- Purpose: to squeeze a rubber seal on a glass neck by hand, so that the seal grips a thermometer stem of up to 6.5 mm that passes through the middle.
- Datum: the neck's top rim, 12 mm outside.
- Neck thread: GL 14, 14 × 2.5 mm, right hand, from 2 to 10 mm below the datum. The neck's shoulder begins 21 mm below.
- Seal: stands on the rim, 12 mm outside and 4 mm high when relaxed, its top edge rounded by 0.5 mm. A thin lip at its foot is 12.6 mm across. It needs 0.6 to 0.9 mm of squeeze, centred, with room to bulge.
- The seal must stay in this part when it is taken off.
- Top: no more than 16 mm above the datum.
- Wet fingers, up to 0.5 N m; 180 °C; steam at 121 °C.
- 5,000 a year, at low unit cost.

At 5,000 a year a mould with an unscrewing core pays better than turning an inside thread each time. The material is PBT-GF30, in a heat-stabilised grade for the 180 °C.

The thread runs 11.7 mm up from the open end and covers all 8 mm of the neck's. Above it a seat, 2.5 mm deep, narrows from 12.4 to 11.7 mm at the roof. It nips the seal's top edge and leaves space for the bulge lower down. The seal's lip lies 11 mm from the open end, behind thread crests of about 12.5 mm. These should keep it in, but the overlap is only about 0.05 mm a side and is to be tested.

The roof is 2 mm thick. Its 9.5 mm hole clears the stem and lets rubber bulge over a 0.5 mm radius.

Sixteen flats on 18.6 mm turn 0.5 N m into 27 N at each side. Behind them the wall is still about 2 mm. The outside has 0.6° of draft, and the mould parts at the lower edge of the 20 mm collar, which also takes the gate.

CAD program (OpenSCAD, mm):

```openscad
// Cap, open end down at z = 0. With the seal squeezed, the neck's rim (the datum) is at z = 11.6 to 11.9.

$fn = 96;

THREAD_D = 14;
CAP_H = 17;
COLLAR_D = 20;
COLLAR_H = 2;
GRIP_D = 18.6;
FLATS = 16;
LAND = 0.3;
TOP_R = 1.5;
EDGE_R = 0.3;
DRAFT = 0.6;
HOLE_D = 9.5;
ROOF = 2;
LEAD_IN = 0.5;
// the tapered seat nips the ring's top edge and lets the rest bulge
SEAT_D = 12.4;
SEAT_TOP_D = 11.7;
SEAT_H = 2.5;
SEAT_R = 0.5;  // on the edges that the rubber bulges round
GRIP_H = CAP_H - COLLAR_H;
LEAN = tan(DRAFT);
CEILING = CAP_H - ROOF;
CAP_THREAD_L = CEILING - SEAT_H - (THREAD_D - SEAT_D) / 2;
ARC_STEPS = 10;
eps = 0.01;

function unit(v) = v / norm(v);

// The points of the arc that rounds corner c between its neighbours a and b.
function arc(a, c, b, radius) =
    let (
        u = unit(a - c),
        v = unit(b - c),
        half = acos(u * v) / 2,
        centre = c + unit(u + v) * radius / sin(half),
        start = c + u * radius / tan(half) - centre,
        from = atan2(start[1], start[0]),
        sweep = sign(u[1] * v[0] - u[0] * v[1]) * (180 - 2 * half)
    )
    [for (i = [0:ARC_STEPS])
        let (angle = from + sweep * i / ARC_STEPS)
        centre + radius * [cos(angle), sin(angle)]];

// A half section through corners [r, z, radius], each rounded by its radius.
module section(corners) {
    n = len(corners);
    xy = [for (c = corners) [c[0], c[1]]];
    polygon([for (i = [0:n - 1])
        each corners[i][2] > 0
            ? arc(xy[(i + n - 1) % n], xy[i], xy[(i + 1) % n], corners[i][2])
            : [xy[i]]]);
}

module outside() {
    section([
        [0, 0, 0],
        [COLLAR_D / 2, 0, EDGE_R],
        [COLLAR_D / 2 - LEAN * COLLAR_H, COLLAR_H, EDGE_R],
        [GRIP_D / 2, COLLAR_H, 0],
        [GRIP_D / 2 - LEAN * GRIP_H, CAP_H, TOP_R],
        [0, CAP_H, 0],
    ]);
}

module thread_and_seat() {
    section([
        [-eps, -eps, 0],
        [THREAD_D / 2 + LEAD_IN + eps, -eps, 0],
        [THREAD_D / 2, LEAD_IN, 0],
        [THREAD_D / 2, CAP_THREAD_L, 0],
        [SEAT_D / 2, CEILING - SEAT_H, SEAT_R],
        [SEAT_TOP_D / 2, CEILING, EDGE_R],
        [-eps, CEILING, 0],
    ]);
}

// The hole through the roof, flared by the rounding of both its rims.
module hole() {
    flare_r = HOLE_D / 2 + SEAT_R + eps;
    section([
        [-eps, CEILING - eps, 0],
        [flare_r, CEILING - eps, 0],
        [flare_r, CEILING, 0],
        [HOLE_D / 2, CEILING, SEAT_R],
        [HOLE_D / 2, CAP_H, EDGE_R],
        [flare_r, CAP_H, 0],
        [flare_r, CAP_H + eps, 0],
        [-eps, CAP_H + eps, 0],
    ]);
}

flat_r = GRIP_D / 2 * cos(180 / FLATS - LAND / GRIP_D * 180 / PI);

module wedge() {
    section([
        [flat_r, COLLAR_H, 0],
        [GRIP_D / 2 + eps, COLLAR_H, 0],
        [GRIP_D / 2 + eps, CAP_H + eps, 0],
        [flat_r - LEAN * (GRIP_H + eps), CAP_H + eps, 0],
    ]);
}

module flat() {
    rotate([90, 0, 0])
        linear_extrude(height = PI * GRIP_D / FLATS, center = true)
            wedge();
}

module cap() {
    difference() {
        rotate_extrude()
            difference() {
                outside();
                thread_and_seat();
                hole();
            }
        for (i = [0:FLATS - 1])
            rotate([0, 0, (i + 0.5) * 360 / FLATS])
                flat();
    }
}

cap();
```
